A band saw's upper wheel rides on an aluminium slide, and an upright steel rod passes through the slide's top to lift it. The rod needs a guide there.
- Slide: a 14 mm hole, 6 mm deep, from its flat top down to the seat of a spring. The spring must bear on the slide alone.
- Rod: 10 mm diameter. It turns by hand, and the slide moves 31 mm along it. Its lower part has an M10 thread, which ends 15 mm below the slide's top at work, and 10 mm above it when the slide is let down by 25 mm.
- The guide takes only side forces from the hand; the blade's pull doesn't pass through it.
- A rocker comes down round the guide. Its cheeks are 21 mm apart, and at the closest it leaves 15 mm above the slide's top.
- It runs without oil, in wood dust.
- 3,000 a year.

What is wanted is a dry-running guide, as long as the space allows. PA6 slides on steel without oil, and injection moulding gives the whole bush in one shot.

The stem is 14.1 mm thick and is pressed into the 14 mm hole. It is 5.5 mm long, so it ends 0.5 mm short of the spring's seat and the spring never touches it. The hole alone would make a short guide. A head 14 mm high therefore stands on the slide and brings the guided length to 19.5 mm. At 20.2 mm across, it passes between the rocker's cheeks.

The bore is 10.3 mm at the bottom and widens to 10.7 mm at the top, which frees the core pin. With the slide right down, 15.5 mm of the rod's thread lies in the bore. The thread is no thicker than the rod, so it passes, but its crests can scrape the PA6 when the hand pushes sideways, and the bore wears faster there than on the plain rod. A solid head would be about 5 mm thick and would sink as it cooled. I core it from above with a ring-shaped groove, which leaves two thin walls of 1.3 to 1.8 mm on a 2.2 mm floor.

The part in build123d (millimetres):

```python
"""Rod bush. Guides the tension rod, which keeps it captive; its head is cored from above."""

from build123d import *

BUSH_SEAT = 14


def outline(*corners):
    """A face through corners (u, v) or (u, v, radius)."""
    face = Face(Wire.make_polygon([corner[:2] for corner in corners]))
    for u, v, radius in (corner for corner in corners if len(corner) == 3):
        face = face.fillet_2d(radius, [face.vertices().sort_by_distance((u, v, 0))[0]])
    return face if face.normal_at().Z > 0 else -face


def turned(axis, *corners, mode=Mode.ADD):
    """Revolves corners (radius, place along the axis) about that axis."""
    plane, about = {"x": (Plane.YX, Axis.X), "y": (Plane.XY, Axis.Y), "z": (Plane.XZ, Axis.Z)}[axis]
    revolve(plane * outline(*corners), about, mode=mode)


stem = BUSH_SEAT / 2 + 0.05
with BuildPart() as bush:
    turned("z", (5.15, -5.5), (stem - 0.5, -5.5), (stem, -4.5), (stem, 0), (10.1, 0), (9.9, 14, 0.6), (8.6, 14), (8.3, 2.2), (7, 2.2), (6.7, 14), (5.35, 14))

result = bush.part
```
